A carton gripper has two equal vacuum boxes side by side; design the box. We need 600 a year. Their middles lie 130 mm apart, and the carton's top is 285 × 440. Zero is the middle of the box. Below, 24 suction cups with G1/8 nipples hang in 3 rows across at 43 pitch and 8 along at 42. On top, a carrying plate fixes with M5 screws at ±30 across and ±55 along. An ejector sits at 125 along, with a 10 mm port on the centreline and M5 screws at ±30 across. Both reach about 6 mm in. End caps close the open ends with M4 screws at ±59 across and ±19 in height. Inside is 0.6 bar of vacuum. The box lifts half of a 25 kg carton, and every gram counts against the robot's payload. Air must not leak past the screws.

The section is the same from end to end, and 600 pieces use about 200 m a year, enough to repay a die of its own. I extrude it in 6063-T6, saw it, mill the ends and anodise it.

The box is 128.5 × 50 mm and 330 long, with 3 mm walls. Across the 108 mm between the corner blocks, 0.6 bar bends the roof to at most 0.06 × 108² / 8 = 87 N mm per mm, or 58 MPa, which 6063-T6 carries. The floor is 5 thick, to give the G1/8 nipples over five turns of thread.

Two ribs run under the roof at ±30 and make it 12 thick there. The M5 holes, 7.5 of thread and under 9 drilled, end blind inside them, so no screw opens a leak. The four corner blocks are extruded with 3.3 mm holes, the tap drill for M4, so they need only tapping.

The width leaves a gap of 1.5 mm between the two boxes, whose middles lie 130 apart. An extrusion of this width can come out nearly 1 mm over. At a full 130, two such boxes would not line up with the carrying plate's holes; at 128.5 they still clear each other by 0.5. The end caps and their gaskets meet in the same place, so I ask their designer to make them 128.5 wide too, with the screws still at ±59.

The part in CadQuery (millimetres):

```python
"""Vacuum chamber."""

import cadquery as cq

PITCH = {3: 0.5, 4: 0.7, 5: 0.8, 6: 1, 8: 1.25, 10: 1.5, 12: 1.75, 16: 2}
PIPE_THREAD = 9.73
CHAMBER = (128.5, 330, 50)  # each of the two vacuum chambers
CHAMBER_PITCH = 130  # between their middles; the gap takes up the extrusion's tolerance
CHAMBER_WALL, CHAMBER_FLOOR, CHAMBER_RIB, RIB_AT, PORT_IN = 3, 5, (11, 12), 30, 6
BRIDGE_ROW, CHAMBER_THREAD, PORT_THREAD = 55, 7.5, 12
CUP_PITCH = (43, 42)
CUP_ROWS = (3, 8)
EJECTOR_AT = 125
EJECTOR_PORT = 10


def corners(x, y):
    return [(x, y), (-x, y), (-x, -y), (x, -y)]


def drill_depth(size, thread):
    return thread + 1.7 * PITCH[size]


CHAMBER_SCREWS = corners(RIB_AT, BRIDGE_ROW) + [(-RIB_AT, EJECTOR_AT), (RIB_AT, EJECTOR_AT)]
PORTS = corners(CHAMBER_PITCH / 2 - PORT_IN, CHAMBER[2] / 2 - PORT_IN)
PORT_D, CHAMBER_ROUND = 4 - PITCH[4], 3


def chamber_room():
    """The hollow of the extrusion about its middle: corner blocks for the cap screws, two ribs for the screws of carrying plate and ejector"""
    side, top, floor = CHAMBER[0] / 2 - CHAMBER_WALL, CHAMBER[2] / 2 - CHAMBER_WALL, CHAMBER_FLOOR - CHAMBER[2] / 2
    x, y = PORTS[0][0] - 5, PORTS[0][1] - 5
    near, far, rib = RIB_AT - CHAMBER_RIB[0] / 2, RIB_AT + CHAMBER_RIB[0] / 2, CHAMBER[2] / 2 - CHAMBER_RIB[1]
    half = [(x, floor), (x, -y), (side, -y), (side, y), (x, y), (x, top), (far, top), (far, rib), (near, rib), (near, top)]
    return (
        cq.Workplane("XZ", origin=(0, CHAMBER[1] / 2, 0))
        .polyline(half + [(-u, v) for u, v in half[::-1]])
        .close()
        .extrude(CHAMBER[1])
        .edges("|Y")
        .fillet(1.5)
    )


chamber = cq.Workplane("XY").box(*CHAMBER).edges("|Y").fillet(CHAMBER_ROUND).cut(chamber_room())
chamber = (
    chamber.faces("<Y")
    .workplane(origin=(0, 0, 0))
    .pushPoints(PORTS)
    .cboreHole(PORT_D, 4, PORT_THREAD)
    .faces(">Y")
    .workplane(origin=(0, 0, 0))
    .pushPoints(PORTS)
    .hole(4, PORT_THREAD)
)
chamber = (
    chamber.faces("<Z")
    .workplane(origin=(0, 0, 0))
    .rarray(*CUP_PITCH, *CUP_ROWS)
    .hole(PIPE_THREAD, CHAMBER_FLOOR)  # G1/8
)
chamber = (
    chamber.faces(">Z")
    .workplane(origin=(0, 0, 0))
    .pushPoints(CHAMBER_SCREWS)
    .cboreHole(5 - PITCH[5], 5, CHAMBER_THREAD, drill_depth(5, CHAMBER_THREAD))
    .faces(">Z")
    .workplane(origin=(0, 0, 0))
    .pushPoints([(0, EJECTOR_AT)])
    .hole(EJECTOR_PORT, CHAMBER_WALL)
)

result = chamber
```
